A long ball screw needs its free end carried and its neighbour's slider stopped, by one part that stands on a ground steel pad; twelve are made a year. The screw's axis lies 69 mm above the pad and ends in a 6203 bearing (40 mm outside, 12 wide), 6 to 18 mm behind the plane where a 15 mm high buffer with an 18 mm long M6 stud sits, 26 mm below the axis; the screw grows by up to 0.5 mm as it warms. The slider hits the buffer with up to 6.8 kN, its 8 mm grease nipple leads it by 8.75 mm at 15 mm to one side and 31 mm above the pad, and nothing may be wider than 50 mm across the screw.

The stop load governs, not the screw's weight. I mill an L from solid C45: an upright 20 mm thick and 48 wide on a 15 mm foot that runs 70 mm away from the slider. At the foot's top the moment is 6.8 kN × 28 mm = 190 N m, or 60 MPa.

Four M8 screws hold the foot, with a 6 mm dowel between each pair. The dowel holes are reamed only once the screw is aligned.

The bearing seat is bored to 40.01 mm so that the outer ring can slide. It is 16 mm deep and leaves 2 mm on either side of the ring, four times the screw's growth. A 27 mm bore lets the screw through.

The nipple would strike the upright once the buffer gives by 6.25 mm, so an 11 mm pocket, 11 deep, receives it.

The part in OpenSCAD (millimetres):

```openscad
// Floating support.

$fn = 96;

eps = 0.01;

CLEAR_8 = 9;  // clearance hole
LEAD_IN = 0.5;
BED_T = 25;
DRIVE_PAD_T = 5;
PAD_Z = 45;
PAD_T = 15;
BEAM = 80;
BEAM_Z = PAD_Z + PAD_T + BEAM / 2;
BED_TOP = BEAM_Z + BEAM / 2 + BED_T;
DRIVE_PAD_TOP = BED_TOP + DRIVE_PAD_T;
RAIL_Y = 25;
BAR_T = 12;
RAIL_Z = BED_TOP + BAR_T;
CARRIAGE_H = 30;
NIPPLE_DROP = 6;
SLIDER_H = 67;
SLIDER_TOP = RAIL_Z + CARRIAGE_H + SLIDER_H;
SCREW_Y = 40;
SCREW_DROP = 35;
SCREW_Z = SLIDER_TOP - SCREW_DROP;
B6203 = [17, 40, 12];  // deep groove
BORE_6203 = B6203[1] + 0.01;  // H7: the ring slides as the screw warms
DOWEL_D = 6;
COVER_BORE = 27;
SUPPORT_T = 20;
SUPPORT_W = 48;
SUPPORT_FOOT = 70;
SUPPORT_FOOT_T = 15;
SUPPORT_SEAT = 16;
// four M8, with a dowel between each pair, take the buffer's load
SUPPORT_SCREWS = [32, 58];
SUPPORT_SCREW_Y = 15;
// a carriage's grease nipple runs in here while the buffer gives
NIPPLE_ROOM_D = 11;
NIPPLE_ROOM_L = 11;
BUFFER_DROP = 26;

AXIS_H = SCREW_Z - DRIVE_PAD_TOP;
NIPPLE_AT = [RAIL_Y - SCREW_Y, RAIL_Z - DRIVE_PAD_TOP + CARRIAGE_H - NIPPLE_DROP];

// A bore along -z with a lead-in at its mouth.
module seat(d, depth) {
    rotate_extrude()
        polygon([
            [0, eps],
            [d / 2 + LEAD_IN, eps],
            [d / 2 + LEAD_IN, 0],
            [d / 2, -LEAD_IN],
            [d / 2, -depth],
            [0, -depth]
        ]);
}

module upright() {
    rotate([90, 0, 90])
        linear_extrude(SUPPORT_T) {
            translate([-SUPPORT_W / 2, 0])
                square([SUPPORT_W, AXIS_H]);
            translate([0, AXIS_H])
                circle(d = SUPPORT_W);
        }
}

module foot_hole(d) {
    translate([0, 0, -eps])
        cylinder(d = d, h = SUPPORT_FOOT_T + 2 * eps);
}

difference() {
    union() {
        upright();
        translate([0, -SUPPORT_W / 2, 0])
            cube([SUPPORT_FOOT, SUPPORT_W, SUPPORT_FOOT_T]);
    }

    // bearing seat
    translate([SUPPORT_T, 0, AXIS_H])
        rotate([0, 90, 0])
            seat(BORE_6203, SUPPORT_SEAT);

    // cover bore
    translate([0, 0, AXIS_H])
        rotate([0, -90, 0])
            seat(COVER_BORE, SUPPORT_T);

    // buffer screw
    translate([-eps, 0, AXIS_H - BUFFER_DROP])
        rotate([0, 90, 0])
            cylinder(d = 6, h = SUPPORT_T + 2 * eps);

    // nipple room
    translate([-eps, NIPPLE_AT[0], NIPPLE_AT[1]])
        rotate([0, 90, 0])
            cylinder(d = NIPPLE_ROOM_D, h = NIPPLE_ROOM_L + eps);

    // foot screws and dowels
    for (x = SUPPORT_SCREWS) {
        for (side = [-1, 1])
            translate([x, side * SUPPORT_SCREW_Y, 0])
                foot_hole(CLEAR_8);
        translate([x, 0, 0])
            foot_hole(DOWEL_D);
    }
}
```
